Wanted: the piece that keeps a propeller on its shaft and fairs the flow behind it. 12 a year.

- Datum: the propeller hub's rear face, 78 across.
- The shaft ends in an M12 x 1.75 right-hand thread that stands 17 out of that face.
- A cross pin drives the propeller, so no driving torque passes through this piece. Forward thrust presses the hub toward the shaft's shoulder; in reverse up to 240 N pulls the other way.
- The propeller is left-handed and turns at up to 1,400 rpm.
- Sea water. It must come off on deck with a hand tool.

One turned piece does both jobs: a nut inside and a tail fairing outside. Since the propeller is left-handed, the water's drag tightens a right-hand thread, and thread lock secures it in reverse.

It starts at the hub's 78 mm, stays cylindrical for 8 mm and then closes in an arc of 44 mm radius to a 10 mm tip, 48 mm from the hub. There is no step where the flow leaves the hub.

The M12 thread is 20 mm deep and its drilled hole nearly 23, so the 17 mm shaft end can't bottom before the face clamps. Against 240 N, over 15 mm of full thread in 6061-T6 is ample, and aluminium keeps the overhung weight low.

Two opposite holes, 4 mm across and 6 deep, sit in the cylindrical part for a hook spanner. Flats for a wrench would break the round.

The part in build123d (millimetres):

```python
"""Spinner. The propeller's nut; it goes on with thread lock."""

import math
from build123d import *

LENGTH = 5200
PITCH = {2.5: 0.45, 3: 0.5, 4: 0.7, 5: 0.8, 6: 1, 8: 1.25, 12: 1.75}
PROP_X = 5112
PROP_HUB_L = 40
PROP_HUB_R = 39
SPINNER_LAND = 8
SPINNER_ARC = 44
SPINNER_TIP_R = 5
SPINNER_X, SPINNER_THREAD, SPANNER_HOLE = PROP_X + PROP_HUB_L, 20, (4, 6)
DOWN = (Align.CENTER, Align.CENTER, Align.MAX)
FLIP = Rot(0, 180, 0)
CUT = Mode.SUBTRACT


def polar(r, angle):
    return r * math.cos(math.radians(angle)), r * math.sin(math.radians(angle))


def radial(angle, r=0, z=0):
    """On a round piece: z points outward, x along the piece's axis."""
    return Plane(origin=(*polar(r, angle), z), x_dir=(0, 0, 1), z_dir=(*polar(1, angle), 0)).location


def figure(points, plane=Plane.XY):
    """A closed outline. A third number makes the way to that point an arc of that radius, anticlockwise if positive."""
    with BuildSketch(plane) as sketch:
        with BuildLine():
            for a, b in zip(points, [*points[1:], points[0]]):
                if len(b) > 2:
                    RadiusArc(a[:2], b[:2], -b[2])
                else:
                    Line(a[:2], b)
        make_face()
    return sketch.sketch


def back(points):
    """The same way, walked from its other end."""
    return [(*p[:2], -q[2]) if len(q) > 2 else p[:2] for p, q in zip(points[::-1], [(), *points[:0:-1]])]


def turned(outside, inside=None, mode=Mode.ADD):
    """Revolves the wall between two profiles of (radius, z), both running toward +z."""
    inside = inside or [(0, p[1]) for p in (outside[0], outside[-1]) if p[0]]
    revolve(figure([*outside, *back(inside)], Plane.XZ), Axis.Z, mode=mode)


def bore(d, depth, above=0):
    with Locations((0, 0, above)):
        Cylinder(d / 2, depth + above, align=DOWN, mode=CUT)


def drill_depth(d, thread, pitch=None):
    return thread + 1.6 * (pitch or PITCH[d])


def tapped(d, thread, above=0):
    """A blind tapped hole."""
    bore(d, thread, above)
    bore(d - PITCH[d], drill_depth(d, thread))


SPINNER_OUTSIDE = [(PROP_HUB_R, 0), (PROP_HUB_R, SPINNER_LAND), (SPINNER_TIP_R, LENGTH - SPINNER_X, SPINNER_ARC)]
SPANNER_HOLES = [radial(a, PROP_HUB_R, SPINNER_LAND / 2) for a in (0, 180)]

with BuildPart() as spinner:
    turned(SPINNER_OUTSIDE)
    with Locations(FLIP):
        tapped(12, SPINNER_THREAD)
    with Locations(*SPANNER_HOLES):  # for a hook spanner
        bore(*SPANNER_HOLE)

result = spinner.part
```
